The back plate of a test-head fork needs stiffening. It is aluminium, 25 mm thick and 910 mm wide, and is held in its middle by a slewing ring on a 380 mm bolt circle.

Two arms are bolted to its front, near the side edges. Under a full head each arm pulls the plate forward with about 3.7 kN, 412 mm out from the centre and 145 mm above it, and pushes it back as much below.

Put one stiffener above the centre and one below, on the front face. The free strip lies between the arms' root plates, whose edges are 189 mm from the centreline, and the plate's own edge, which is at 220 mm where the sides end. A 350 mm cable bore in the middle must stay open. The head's space starts well ahead of the plate.

Forty pieces a year; indoor use, in plain view.

The plate bends between the ring and the arms, so each stiffener has to run the full width. A straight bar does it: 904 mm long and 30 mm wide, centred 205 mm from the middle, in the 31 mm strip. Its inner edge stays 15 mm outside the cable bore.

Height gives the stiffness. At 50 mm the bar alone has 30 × 50³/12 = 312,500 mm⁴, slightly more than the 220 mm of plate that works with it. Even if the two slid on each other, the stiffness would double. Screwed down tight, they act more as one section, and gain far more.

So I use nine M12 screws, 104 mm apart. Their heads sink 13 mm into 20 mm counterbores, which leave 5 mm of wall on each side and a smooth front.

The bar is sawn from aluminium flat bar and counterbored. Each end has an M4 thread for a cap over the sawn face.

CAD program (build123d, mm):

```python
"""Guide beam. x runs along it, across the plate, from its middle; z = 0 lies on the plate's front face, and z = 50 is the bar's front."""

from build123d import *

UP = (0, 0, 1)
FRONT = (1, 0, 0)
BACK = (-1, 0, 0)
FAR = (0, 1, 0)
STANDING = (Align.CENTER, Align.CENTER, Align.MIN)
SIDES = (-1, 1)  # the bar's two ends, along x
CLEARANCE = {3: 3.4, 4: 4.5, 5: 5.5, 6: 6.6, 8: 9, 10: 11, 12: 13.5, 20: 22}
COUNTERBORE = {3: 6, 6: 11, 8: 14, 10: 18, 12: 20}
BAR = (904, 30, 50)
BAR_PITCH = 104
BAR_BOLTS = 9


def at(x=0, y=0, z=0, way=UP, x_way=None):
    """A place whose z points along way."""
    return Plane((x, y, z), x_way or (FAR if way in (FRONT, BACK) else FRONT), way).location


def spots(points, z=0, way=UP):
    return [at(x, y, z, way) for x, y in points]


def drilled(d, places, depth=None):
    with Locations(*places):
        Hole(d / 2, depth)


def tapped(size, places, depth=None):
    drilled(size, places, depth)


def counterbored(size, places, sink=None, depth=None):
    with Locations(*places):
        CounterBoreHole(CLEARANCE[size] / 2, COUNTERBORE[size] / 2, sink or size + 1, depth)


BAR_SCREWS = [BAR_PITCH * (k - (BAR_BOLTS - 1) / 2) for k in range(BAR_BOLTS)]

with BuildPart() as beam:
    Box(*BAR, align=STANDING)
    counterbored(12, spots([(x, 0) for x in BAR_SCREWS], BAR[2]))
    tapped(4, [at(s * BAR[0] / 2, 0, BAR[2] / 2, (s, 0, 0)) for s in SIDES], 10)

result = beam.part
```
